Under a robot vacuum, this part leads air and dirt from the floor into the suction opening and gathers what would pass behind it. The opening is 58 mm wide, straight at the rear, bowed to 176 mm radius in front and 5.6 mm deep in the middle. The part hangs through a slot 1.3 mm larger all round, in a 1.6 mm floor pan whose top is 8.6 mm above the ground. A clamping wall, 1.5 mm wide and centred 2.5 mm outside the opening, comes down to 1.45 mm above the pan; the joint must be airtight. In use the pan settles by 0.5 to 0.6 mm. The robot runs at 0.22 m/s in any direction over strips 2 mm high, and the part may drag with no more than 0.35 N. Yearly need: 200,000.

It must seal, scrape and give way, which calls for a soft part: TPE of 65 Shore A, injection moulded in one piece.

A 1.2 mm flange lies on the pan. A bead on it, 1 mm wide and 0.6 mm high, runs under the clamping wall and is squeezed by 0.35 mm. The front and end walls, 1.2 mm thick, hang down to 3 mm above the ground, clear of the strips.

The rear wall is the scraper: a flap 52 mm wide, 7.8 mm long and 0.8 mm thick at its root. Slits of 1.2 mm free both its ends, so it folds forwards or backwards; joined to the end walls it would be stiff and could lift the wheels. It ends 0.8 mm above the ground as moulded, and settling of the pan brings it to 0.2 to 0.3 mm. I expect 0.15 to 0.35 N where it touches, to be tested.

The part in CadQuery (millimetres):

```python
"""Inlet mouth. Soft, 65 Shore A. Its rear wall is the scraper: a thin flap, free at both ends, that folds either way over a bump."""

import math

import cadquery as cq

WALL = 1.6
THIN = 1.2
FINE_DRAFT = 0.6
BELLY_Z = 7
FLOOR_Z = BELLY_Z + WALL
INLET_HALF, INLET_DEPTH, INLET_R, INLET_Y, MOUTH_Z = 29, 5.6, 176, -3, 3
INLET_CORNER = 1.2
SCRAPER_HALF, SCRAPER_T, SCRAPER_SLIT, SCRAPER_Z = 26, 0.8, 1.2, 0.8  # in use the pan settles and brings the scraper down to just above the ground
FLANGE_W = 3.8
FLANGE_T = 1.2
BEAD_AT, BEAD_W, BEAD_H = 2.5, 1, 0.6


def inlet(z, grow=0):
    """The floor inlet: straight behind, bowed in front."""
    # Centres of the corner rounds, the same for every grow
    x = INLET_HALF - INLET_CORNER
    rear_y = INLET_Y + INLET_CORNER
    bow_y = INLET_Y + INLET_DEPTH - INLET_R
    rise = math.sqrt((INLET_R - INLET_CORNER) ** 2 - x**2)
    front_y = bow_y + rise
    # Where the front corners run into the bow
    scale = (INLET_R + grow) / (INLET_R - INLET_CORNER)
    bow_end_x, bow_end_y = x * scale, bow_y + rise * scale
    side = INLET_HALF + grow
    return (
        cq.Workplane("XY", origin=(0, 0, z))
        .moveTo(-x, INLET_Y - grow)
        .lineTo(x, INLET_Y - grow)
        .tangentArcPoint((side, rear_y), relative=False)
        .lineTo(side, front_y)
        .tangentArcPoint((bow_end_x, bow_end_y), relative=False)
        .threePointArc((0, INLET_Y + INLET_DEPTH + grow), (-bow_end_x, bow_end_y))
        .tangentArcPoint((-side, front_y), relative=False)
        .lineTo(-side, rear_y)
        .tangentArcPoint((-x, INLET_Y - grow), relative=False)
        .close()
    )


flange = inlet(FLOOR_Z, FLANGE_W).extrude(FLANGE_T).cut(inlet(FLOOR_Z).extrude(FLANGE_T))

# Wall around the mouth, open behind for the scraper
drop = MOUTH_Z - FLOOR_Z
slit_top = SCRAPER_HALF + SCRAPER_SLIT
slit_bottom = slit_top - drop * math.tan(math.radians(FINE_DRAFT))
opening = (
    cq.Workplane("XZ", origin=(0, INLET_Y + 1, 0))
    .polyline([
        (-slit_top, FLOOR_Z),
        (slit_top, FLOOR_Z),
        (slit_bottom, MOUTH_Z),
        (-slit_bottom, MOUTH_Z),
    ])
    .close()
    .extrude(FLANGE_W + 1)
)
wall = (
    inlet(FLOOR_Z, THIN)
    .extrude(drop, taper=FINE_DRAFT)
    .cut(inlet(FLOOR_Z).extrude(drop, taper=-FINE_DRAFT))
    .cut(opening)
)

# Sealing bead under the clamping wall
bead = (
    inlet(FLOOR_Z + FLANGE_T, BEAD_AT + BEAD_W / 2)
    .extrude(BEAD_H, taper=5)
    .cut(inlet(FLOOR_Z + FLANGE_T, BEAD_AT - BEAD_W / 2).extrude(BEAD_H, taper=-5))
)

# Scraper, hanging from the flange
scraper = (
    cq.Workplane("XY", origin=(0, INLET_Y - SCRAPER_T / 2, FLOOR_Z))
    .rect(2 * SCRAPER_HALF, SCRAPER_T)
    .extrude(SCRAPER_Z - FLOOR_Z, taper=FINE_DRAFT)
)

result = flange.union(wall).union(bead).union(scraper)
```
